- Side beam of a gantry; it carries one slide's guides, magnet track and scale. 300 a year, at most 60 kg each.
- Datum: middle of the underside; x outboard, y along.
- Four steel feet, 40 mm long, at y ±300 and ±805: M8 threads at x ±40, a 6 mm dowel at x 0.
- Two steel rails, 15 × 1,450 mm, at x ±85: 24 M4 screws each, 60 mm pitch, 0.5 mm play.
- Magnet track, 90 × 1,440 mm, at x −21, 2 mm above the rails' undersides: M5 screws at x −59 and 17, same pitch. It covers some foot screws.
- Steel scale bar, 25 mm wide, at x 53.5, level with the track: eight M4 at x 60, 180 mm pitch.
- Stops at y ±771: M6 at x ±70, 24 mm apart; 9 kN along y.
- Limit flags beyond both ends of the scale bar: M4 at x 48, y ±667.5 and ±707.5.
- Cable tray on the outboard side: five M4 at y −290, −50, 190, 430 and 670, 15 mm above the underside. The same five on the inboard side are spare.
- Earth block on the outboard side, on the right beam only: M6 at y −475, 15 mm above the underside.
- The slide weighs 470 N; its motor pulls the track up with 2 kN.

Rails, scale and feet are steel, so the beam is mild steel and grows with them. It is milled from plate, stress-relieved, then faced, with the underside ground as the reference.

The 185 mm width is the rail spacing plus one rail. The 2 mm step between track and rails becomes a shoulder for each rail to lie against. The rail threads are held to 0.2 mm in position, which leaves the rest of the screws' 0.5 mm play to the rail.

A plain 30 mm plate would weigh 71 kg. Four pockets, 80 mm wide and 22 mm deep, bring it to about 52 kg. They stop beside the feet, leaving 48 mm of solid metal over each inner one. The 470 N slide bends the 600 mm span by about 0.03 mm.

The M5 row at x 17 lies over the pockets, so its threads go right through the 8 mm web. The M8 heads are sunk 10 mm, below the track.

CAD program (build123d, mm):

```python
"""Y beam."""

from build123d import *

SIDES = (1, -1)
UP = (0, 0, 1)
DOWN = (0, 0, -1)
REAR = (0, 1, 0)
RIGHT = (1, 0, 0)
PITCH = {3: 0.5, 4: 0.7, 5: 0.8, 6: 1.0, 8: 1.25, 10: 1.5}
CLEARANCE = {3: 3.4, 4: 4.5, 5: 5.5, 6: 6.6, 8: 9.0}
COUNTERBORE = {3: 6.5, 4: 7.5, 5: 9.5, 6: 11.0, 8: 14.5}
DOWEL_SLIP = 6.02
HOLE_PITCH = 60  # of rails and magnet segments
RAIL_W = 15
Y_RAIL_HOLES = 24
SHOULDER = 2
MAGNET_ROWS = 76
TAPE_OFF, BAR_SCREW_OFF = -5.5, 6.5  # from the middle of the bar
Y_BAR_L = 1300
Y_BAR_SCREWS = (8, 180)
FLAG_L = 65
FLAG_GAP = 5
FLAG_HOLES = 40
FOOT_STATIONS = (-805, -300, 300, 805)
FOOT_SCREWS = 80
FOOT_GRIP = 20
Y_BEAM_L, Y_BEAM_W, Y_BEAM_H = 1640, 185, 30
Y_RAIL_SPAN, Y_MAGNET_OFF, Y_BAR_OFF = 170, -21, 53.5
Y_POCKETS, Y_POCKET_W, Y_POCKET_DEEP = ((-532, 416), (-144, 264), (144, 264), (532, 416)), 80, 22  # middle and length
SIDE_HOLES, SIDE_HOLE_Z = (-290, -50, 190, 430, 670), 15
EARTH_AT = -475
STOP_AT = 771
STOP_SCREWS = (140, 24)


def row(count, pitch, middle=0):
    return [middle + pitch * (k - (count - 1) / 2) for k in range(count)]


def pair(span, middle=0):
    return row(2, span, middle)


def facing(points, way):
    """A place at each point, with its z along way."""
    return [Plane(point, z_dir=way).location for point in points]


def block(xs, ys, zs, mode=Mode.ADD):
    with Locations((min(xs), min(ys), min(zs))):
        Box(max(xs) - min(xs), max(ys) - min(ys), max(zs) - min(zs), align=Align.MIN, mode=mode)


def drill(points, way, d, depth):
    """Holes into the face that looks along way."""
    with Locations(*facing(points, way)):
        Cylinder(d / 2, depth, align=(Align.CENTER, Align.CENTER, Align.MAX), mode=Mode.SUBTRACT)


def tap(points, way, size, depth):
    """Blind threads, drilled three pitches deeper."""
    drill(points, way, size, depth)
    drill(points, way, round(size - PITCH[size], 1), depth + 3 * PITCH[size])


def counterbore(points, way, size, thickness, grip):
    drill(points, way, CLEARANCE[size], thickness)
    drill(points, way, COUNTERBORE[size], thickness - grip)


def window(point, way, along, length, width, radius, depth):
    """A round-cornered pocket or opening in the face that looks along way."""
    with BuildSketch(Plane(point, x_dir=along, z_dir=way)) as opening:
        SlotOverall(length, width) if 2 * radius == width else RectangleRounded(length, width, radius)
    extrude(opening.sketch, amount=-depth, mode=Mode.SUBTRACT)


def flag_stations(bar_length):
    return pair(bar_length + 2 * FLAG_GAP + FLAG_L)


def flag_screws(bar_length):
    return [at for flag in flag_stations(bar_length) for at in pair(FLAG_HOLES, flag)]


top, seat, web = Y_BEAM_H, Y_BEAM_H - SHOULDER, Y_BEAM_H - Y_POCKET_DEEP
stations = row(Y_RAIL_HOLES, HOLE_PITCH)
with BuildPart() as beam:
    block(pair(Y_BEAM_W), pair(Y_BEAM_L), (0, top))
    for side in SIDES:  # rail seats; the rails lie against the shoulders
        block((side * (Y_RAIL_SPAN - RAIL_W) / 2, side * Y_BEAM_W), pair(Y_BEAM_L), (seat, top), Mode.SUBTRACT)
    for middle, length in Y_POCKETS:
        window((0, middle, 0), DOWN, REAR, length, Y_POCKET_W, 12, Y_POCKET_DEEP)
    tap([(x, y, seat) for x in pair(Y_RAIL_SPAN) for y in stations], UP, 4, 8)
    tap([(Y_MAGNET_OFF - MAGNET_ROWS / 2, y, top) for y in stations], UP, 5, 8)
    drill([(Y_MAGNET_OFF + MAGNET_ROWS / 2, y, top) for y in stations], UP, 5, web)
    tap([(Y_BAR_OFF + BAR_SCREW_OFF, y, top) for y in row(*Y_BAR_SCREWS)], UP, 4, 9)
    tap([(Y_BAR_OFF + TAPE_OFF, y, top) for y in flag_screws(Y_BAR_L)], UP, 4, 12)
    tap([(x, y, top) for x in pair(STOP_SCREWS[0]) for end in pair(2 * STOP_AT) for y in pair(STOP_SCREWS[1], end)], UP, 6, 14)
    counterbore([(x, y, top) for x in pair(FOOT_SCREWS) for y in FOOT_STATIONS], UP, 8, top, FOOT_GRIP)
    drill([(0, y, top) for y in FOOT_STATIONS], UP, DOWEL_SLIP, top)
    for side in SIDES:
        tap([(side * Y_BEAM_W / 2, y, SIDE_HOLE_Z) for y in SIDE_HOLES], (side, 0, 0), 4, 9)
    tap([(Y_BEAM_W / 2, EARTH_AT, SIDE_HOLE_Z)], RIGHT, 6, 12)

result = beam.part
```
